Two hinged chassis frames of a mobile robot may fold 3.5° each way. A 25 mm steel pin on one frame, 112 mm from the hinge, then reaches the end of a slot in the other frame's 20 mm wall; the slot is 48.7 mm long and 37 mm wide. We want a part on the pin that softens this contact and sets the angle. The same part should also line four 34.5 mm cable holes in 20 mm steel walls, for leads up to 5 mm thick. With two stops and four linings in each robot, that makes 1,200 a year.

The pin travels 112 × sin 3.5° = 6.8 mm each way, so contact at the right angle asks for an outside diameter of 48.7 - 13.7 = 35 mm. That leaves 1 mm on each side in the 37 mm slot.

A plain sleeve does both jobs. Its bore of 24.5 mm is about half a millimetre under the pin and grips it, and its outside is half a millimetre over the cable holes, where it holds by the same squeeze. The 5.25 mm wall is the cushion. The length equals the 20 mm walls.

NBR rubber comes as extruded tube, so each piece is one cut, with no mould to pay for. Tube straight from the extruder won't do, though: at this size it varies by 0.7 mm or more either way, which is more than the squeeze, and a sleeve could lie loose on the pin or in its hole. The tube has to be cured on a mandrel and ground outside, to a bore of 24.5 ± 0.4 mm and an outside of 35 ± 0.3 mm. At worst that still leaves 0.1 mm of squeeze on the pin and 0.2 mm in the cable holes.

The part in build123d (millimetres):

```python
"""Stop buffer. Also lines the cable holes in the steel walls."""

from build123d import *

UP = (Align.CENTER, Align.CENTER, Align.MIN)
CUT = Mode.SUBTRACT
THICK = 20
BUFFER_D = 35
BUFFER_BORE = 24.5


def rod(d, z0, z1, at=((0, 0),), mode=Mode.ADD):
    """Round stock, or a hole, along z at each point."""
    with Locations(*[(x, y, z0) for x, y in at]):
        Cylinder(d / 2, z1 - z0, align=UP, mode=mode)


with BuildPart() as sleeve:
    rod(BUFFER_D, 0, THICK)
    rod(BUFFER_BORE, 0, THICK, mode=CUT)

result = sleeve.part
```
